Pull cords of 0.6 mm come out of a roller pinch in a winch. They must turn 90 degrees into one outlet tube, and we want their total pull measured on the way.

Datum: the pinch, x along the cords, y along the shafts toward the outlet from the front plate's inner face, z from the cords' plane toward the feed roller. Up to three cords arrive at y = -6.5, -10.7 and -14.9. They leave together along y at x = 7.5, toward a tube that starts near y = -1. With three cords the tube leans from y by 10 degrees toward -x and 10 toward -z, with a single cord by 8 and 15. When pushed slack, they mustn't fold up.

The part is held only behind the rear plate, whose back is at y = -21.5. That has a seat 4.1 mm wide and 0.6 mm deep from x = -9.5 to 3.2, with M2 threads at x = -2 and -7, all centred on z = 0.25, and a 3.2 mm wide window from x = 1.6 to 11.4, centred on z = -0.5. In front of that plate a plastic guard leaves the part a room from x = 2.6 to 10.1 and from z = -2.35 to 1.05, which ends at y = -1.5. The part mustn't touch it under load; its wall at z = 1.05 closes whatever is open on that side.

Each cord pulls 27 N, at worst 32 N. The strain gauge is 4.2 mm across. Two per product, 400 a year.

To measure the whole pull, the part that turns the cords must stand free and pass its load through one thin place. So it is a blade, 6.6 mm wide and 2.5 mm thick, on a foot screwed behind the plate. A 2 mm slit parts blade and foot.

Milled 7075-T6 has the strength for a thin web, and its low stiffness gives the gauge more strain than steel would.

Three ways, 1.5 mm wide and 1.1 mm deep, lead the cords round a 4.3 mm bend into a common duct. At 27 N a cord presses with 27 / (4.0 x 0.6) = 11 MPa, so the ways are tumbled smooth and hard anodised.

At the front end of the duct's inner wall, at x = 7.2 and y = -2.1, the taut cords turn another 8 to 9 degrees toward the leaning tube, and a sharp edge would fray them. So the end of that wall is rounded to a 2 mm radius, where a cord presses with 27 / (2.0 x 0.6) = 22.5 MPa. Only 0.1 mm of straight wall lies ahead of the front way's bend, so the round takes over the last 8.6 degrees of that bend and goes on 11.5 degrees past it. The floor is rounded there too, to 4 mm.

A 4.5 mm pocket takes the gauge and leaves a 0.8 mm web. It is sunk from the back, because the pull stretches the front face, which stays whole and runs into the foot in a 4 mm radius. Peak stress is estimated at 155 MPa with 80 N, and so 186 MPa with three cords at 32 N; fatigue is to be tested.

The model, in build123d:

```python
"""Cord chute. Takes the cords from the pinch round a wide, hard anodised bend into the outlet's liner. Its ways are too narrow for a loop, so the roller pushes slack right out of the unit.

It is also the winch's load cell: its blade stands free in the guard on a foot behind the bearing plate, so the cords' whole pull passes the gauged web in shear."""

import math
from build123d import *

CORD = 0.6
PLATE_T = 3.5
PLATE_GAP = 18
CORDS_Z = -10.7
FLANGE_D = 11
FLANGE_T = 0.5
GROOVE = 1.8
FRICTION_WASHER = (FLANGE_D, 5.1, 0.4)
SLIP_PLATE_T = 0.6
CHUTE_MOUTH = 3.2
CHUTE_END = 9.8
CHUTE_R = 4.3
CHUTE_WAY = 1.5
CHUTE_BACK, CHUTE_FLOOR, CHUTE_FACE = -1.75, -0.35, 0.75  # from the cords' plane
CHUTE_FRONT = -2.1
CHUTE_FLARE = (4, 1)
CHUTE_NOSE = (2, 0.4)  # the front end of the duct's inner wall: its radius, and its length past the crest
CHUTE_FOOT, CHUTE_FOOT_T, CHUTE_FOOT_H, CHUTE_SCREWS_X, CHUTE_SLIT_Z = (-9.5, 1.2), 4, 7.2, (-2, -7), -23.1
CHUTE_SUNK = 0.6
CHUTE_ROOT_R = 4  # the blade's face runs out into the foot without a notch
WEB_Z = -20.3
WEB_D = 4.5
WEB_T = 0.8
M2_CLOSE = 2.2


def rod(d, z0, z1):
    return Solid.make_cylinder(d / 2, abs(z1 - z0), Plane.XY.offset(min(z0, z1)))


def block(x0, x1, y0, y1, z0, z1):
    return Solid.make_box(x1 - x0, y1 - y0, z1 - z0, Plane((x0, y0, z0)))


REAR_PLATE_Z = -PLATE_GAP - PLATE_T
DRUM_L = GROOVE + 2 * FLANGE_T
DRUM_SEAT = DRUM_L / 2 + FRICTION_WASHER[2]  # from a drum's middle to the steel on either side
GROOVES = {-1: [CORDS_Z + k * (2 * DRUM_SEAT + SLIP_PLATE_T) for k in (1, 0, -1)], 1: [CORDS_Z]}
CHUTE_SOLE = REAR_PLATE_Z + CHUTE_SUNK
CHUTE_HEEL, CHUTE_FOOT_MIDDLE = CHUTE_SOLE - CHUTE_FOOT_H, CHUTE_BACK + CHUTE_FOOT_T / 2
CHUTE_SCREWS = [Pos(x, CHUTE_HEEL, CHUTE_FOOT_MIDDLE) * Rot(90, 0, 0) for x in CHUTE_SCREWS_X]
WEB = Pos((CHUTE_MOUTH + CHUTE_END) / 2, WEB_Z, CHUTE_FACE - WEB_T) * Rot(0, 180, 0)  # its pocket opens to the back, so the face, which the pull stretches, stays whole
CHUTE_INNER = CHUTE_R - CORD / 2

(toe, instep), (flare, flare_l), duct = CHUTE_FOOT, CHUTE_FLARE, CHUTE_MOUTH + CHUTE_INNER
slit = (CHUTE_MOUTH - instep) / 2
with BuildPart() as chute:
    with BuildSketch(Plane.XY.offset(CHUTE_BACK)):
        with BuildLine():
            Polyline((CHUTE_MOUTH, CHUTE_SLIT_Z + slit), (CHUTE_MOUTH, CHUTE_FRONT), (CHUTE_END, CHUTE_FRONT), (CHUTE_END, CHUTE_HEEL),
                     (toe, CHUTE_HEEL), (toe, CHUTE_SOLE), (instep, CHUTE_SOLE), (instep, CHUTE_SLIT_Z + slit))
            ThreePointArc((instep, CHUTE_SLIT_Z + slit), (instep + slit, CHUTE_SLIT_Z), (CHUTE_MOUTH, CHUTE_SLIT_Z + slit))
        make_face()
    extrude(amount=CHUTE_FOOT_T, dir=(0, 0, 1))
    add(block(instep + slit, CHUTE_END + 1, CHUTE_SOLE, 0, CHUTE_FACE, CHUTE_FOOT_T), mode=Mode.SUBTRACT)
    with Locations(Pos(CHUTE_MOUTH, CHUTE_SOLE, CHUTE_FACE + CHUTE_ROOT_R) * Rot(0, 90, 0)):  # the run-out, round at its inner end
        Cylinder(CHUTE_ROOT_R, CHUTE_END, align=(Align.CENTER, Align.CENTER, Align.MIN), mode=Mode.SUBTRACT)
        Sphere(CHUTE_ROOT_R, mode=Mode.SUBTRACT)
    for z in GROOVES[-1]:
        with BuildSketch(Plane((CHUTE_MOUTH, z + CHUTE_R, CHUTE_FLOOR))):
            Circle(CHUTE_INNER + CHUTE_WAY)
            Circle(CHUTE_INNER, mode=Mode.SUBTRACT)
            Rectangle(2 * CHUTE_R, 2 * CHUTE_R, align=(Align.MIN, Align.MAX), mode=Mode.INTERSECT)
        extrude(amount=CHUTE_WAY, mode=Mode.SUBTRACT)
    with BuildSketch(Plane.YZ.offset(duct)):  # the duct, whose floor is rounded off where the cords turn toward the outlet
        with BuildLine():
            rear, crest = GROOVES[-1][-1] + CHUTE_R, CHUTE_FRONT - flare_l
            lip = CHUTE_FRONT, CHUTE_FLOOR - flare + math.sqrt(flare ** 2 - flare_l ** 2)
            RadiusArc((crest, CHUTE_FLOOR), lip, flare)
            Polyline(lip, (CHUTE_FRONT, CHUTE_FACE), (rear, CHUTE_FACE), (rear, CHUTE_FLOOR), (crest, CHUTE_FLOOR))
        make_face()
    extrude(amount=CHUTE_WAY, dir=(1, 0, 0), mode=Mode.SUBTRACT)
    with BuildSketch(Plane.XY.offset(lip[1])):  # the front way's bend runs out in a smaller radius, over which the cords turn toward the outlet
        with BuildLine():
            nose, nose_l = CHUTE_NOSE
            bend, inset = Vector(CHUTE_MOUTH, GROOVES[-1][0] + CHUTE_R), CHUTE_INNER - nose
            back = bend.Y - CHUTE_FRONT + nose_l
            centre = bend + Vector(math.sqrt(inset ** 2 - back ** 2), -back)
            start = bend + (centre - bend) * (CHUTE_INNER / inset)  # here both arcs head the same way
            end = centre + Vector(math.sqrt(nose ** 2 - nose_l ** 2), nose_l)
            RadiusArc(start, end, -nose)
            Polyline(end, (duct, CHUTE_FRONT), (duct, start.Y), start)
        make_face()
    extrude(amount=CHUTE_WAY, dir=(0, 0, 1), mode=Mode.SUBTRACT)
    add(WEB * rod(WEB_D, 0, CHUTE_FOOT_T), mode=Mode.SUBTRACT)
    for screw in CHUTE_SCREWS:
        add(screw * rod(M2_CLOSE, 0, -CHUTE_FOOT_H), mode=Mode.SUBTRACT)

result = chute.part
```
